- Top of a robot's floor pedestal: it carries the robot's base and joins the four legs.
- Below: square steel tubes of 60 mm, their centres on a 450 mm square.
- Above: a flat cast foot, 400 mm square. Four M16 x 40 screws on a 350 mm square pass through 20 mm of foot and a 3 mm washer.
- Two 10 x 24 mm pins locate the foot: a round dowel at (125, 185) and a diamond pin, relieved toward the dowel, at (-125, -185) mm from the centre. Half of each stands proud, and neither may drop out below.
- The robot tilts its base with 2,450 N m in work and 4,900 N m in an emergency stop.
- Indoors, dusty; 300 a year.

The foot needs a flat face and four strong threads on a frame that will warp when welded. S235 welds well and is cut by laser. The blank is 2 mm thicker than needed; after welding, the top is milled flat to 18 mm and only then gets its threads and dowel holes, so they stay true to the finished face.

The screws reach 40 - 20 - 3 = 17 mm into the plate, just over one diameter, and end 1 mm short of its underside. In an emergency stop across a corner, one screw takes about 4,900 / 0.495 = 10 kN, which is little for M16.

The plate is 520 mm square. The legs' outer faces stand at 510, which leaves a 5 mm ledge for the weld. The dowel holes are blind, 13 mm deep, with a 3 mm hole through the floor that lets the air out as the dowel is pressed in. The open edges are chamfered by 0.5 mm.

The part in build123d (millimetres):

```python
"""Pedestal top."""

from collections import namedtuple
from build123d import *

EDGE_BREAK = 0.5  # chamfer on a plate's open edges


def corners(a, b, centre=(0, 0)):
    return [(centre[0] + u * a / 2, centre[1] + v * b / 2) for u, v in ((1, 1), (-1, 1), (-1, -1), (1, -1))]


def top(z, x=0, y=0):
    return Plane((x, y, z), x_dir=(1, 0, 0), z_dir=(0, 0, 1))


Bolts = namedtuple("Bolts", "m length places")
STAND_W = 520
STAND_PLATE = 18
STAND_R = 10
FOOT_BOLTS = Bolts(16, 40, corners(350, 350))
DOWEL_D, DOWEL_L, DOWEL_VENT, DOWELS = 10, 24, 3, corners(250, 370)
DOWN = (Align.CENTER, Align.CENTER, Align.MAX)


def sink(on, places, d, depth, above=0):
    """Flat-bottomed holes into a face; above clears what stands over it."""
    with Locations(on.offset(above)):
        with Locations(*places):
            Cylinder(d / 2, depth + above, align=DOWN, mode=Mode.SUBTRACT)


def dowel_holes(on, places, d, depth, wall):
    """Blind, so that a dowel can't drop out, with a hole for the air."""
    sink(on, places, d, depth + 1)
    with Locations(on.offset(-depth - 1)):
        with Locations(*places):
            CounterSinkHole(DOWEL_VENT / 2, d / 2 - 0.1, wall - depth - 1, 118)


def block(on, size, height, radius, mode=Mode.ADD, draft=0):
    """A rounded rectangle that rises from a face."""
    with BuildSketch() as outline:
        RectangleRounded(*size, radius)
    extrude(on * outline.sketch, height, dir=on.z_dir, taper=draft, mode=mode)


def plate(size, thickness, radius, holes):
    """A flat piece from z = 0 up; holes: (places, diameter)."""
    with BuildPart() as piece:
        block(top(0), size, thickness, radius)
        for places, d in holes:
            sink(top(thickness), places, d, thickness)
    return piece.part


with BuildPart() as piece:
    add(plate((STAND_W, STAND_W), STAND_PLATE, STAND_R, [(FOOT_BOLTS.places, FOOT_BOLTS.m)]))
    chamfer([edge for face in piece.faces().filter_by(Plane.XY) for edge in face.outer_wire().edges()], EDGE_BREAK)
    dowel_holes(top(STAND_PLATE), DOWELS[::2], DOWEL_D, DOWEL_L / 2, STAND_PLATE)

result = piece.part
```
